Hold a backup battery in a robot's connector box. The pack is 52 mm long, 18 wide and 18 high, weighs 28 g and has its long edges rounded to 5 mm. It lies with its length level on a flat seat on an upright wall. Two ledges of the box, 8 mm high, about 31 mm long and 18.4 mm apart, stand above and below the middle of the pack and keep it from sliding down. Two M4 threads, 8.5 mm deep, sit on the pack's long centreline, 72 mm apart and symmetrical about its middle. The leads leave through one long side, 20 mm from the middle, and must stay free.

The box is closed and doesn't move, so the load is little more than the pack's weight. A fitter changes the pack with a hex key and bare fingers. Plan for 300 a year.

A strap over the length of the pack keeps clear of the leads in its long side and puts both screws beyond its ends. Bent as a hat, it has 54 mm between the uprights, 1 mm to spare at each end, and its top lies 18 mm above the seat, just on the pack.

The load is below 1 N, so 1 mm DC01 is ample and bends easily on a 1 mm radius. The strap is 12 mm wide. Each foot has 13 mm of flat, enough for a 7.6 mm button head, with a 4.5 mm hole 6 mm from the end.

It is laser cut in the flat with 3 mm corners and bent four times. Tumbling takes off the burrs that fingers would meet, and zinc keeps rust away.

The part in CadQuery (millimetres):

```python
"""Battery strap. The feet lie on the seat at z = 0; x runs along the pack from the end of one foot, and the pack's middle is at x = 42, y = 0."""

import cadquery as cq

CLEAR = {3: 3.4, 4: 4.5, 5: 5.5, 6: 6.6, 8: 9, 10: 11, 16: 18}

BATTERY_SIZE = (52, 18, 18)
STRAP_THICK = 1
STRAP_LEGS = (13, BATTERY_SIZE[2] - 3 * STRAP_THICK, BATTERY_SIZE[0])  # flats of foot, riser and top, between the bends
STRAP_WIDTH = 12

t = STRAP_THICK  # also the inside radius of the bends
foot, rise, top = STRAP_LEGS
middle = foot + 3 * t + top / 2
height = rise + 4 * t

# One half, from the end of the foot to the pack's middle
half = (
    cq.Workplane("XZ")
    .lineTo(foot, 0)
    .tangentArcPoint((2 * t, 2 * t))
    .lineTo(foot + 2 * t, height - 2 * t)
    .tangentArcPoint((t, t))
    .lineTo(middle, height - t)
    .lineTo(middle, height)
    .lineTo(foot + 3 * t, height)
    .tangentArcPoint((-2 * t, -2 * t))
    .lineTo(foot + t, 2 * t)
    .tangentArcPoint((-t, -t))
    .lineTo(0, t)
    .close()
    .extrude(STRAP_WIDTH / 2, both=True)
    .edges("|Z and <X")
    .fillet(3)
    .faces("<Z")
    .workplane(origin=(6, 0, 0))
    .hole(CLEAR[4])
)

result = half.mirror("YZ", (middle, 0, 0), union=True)
```
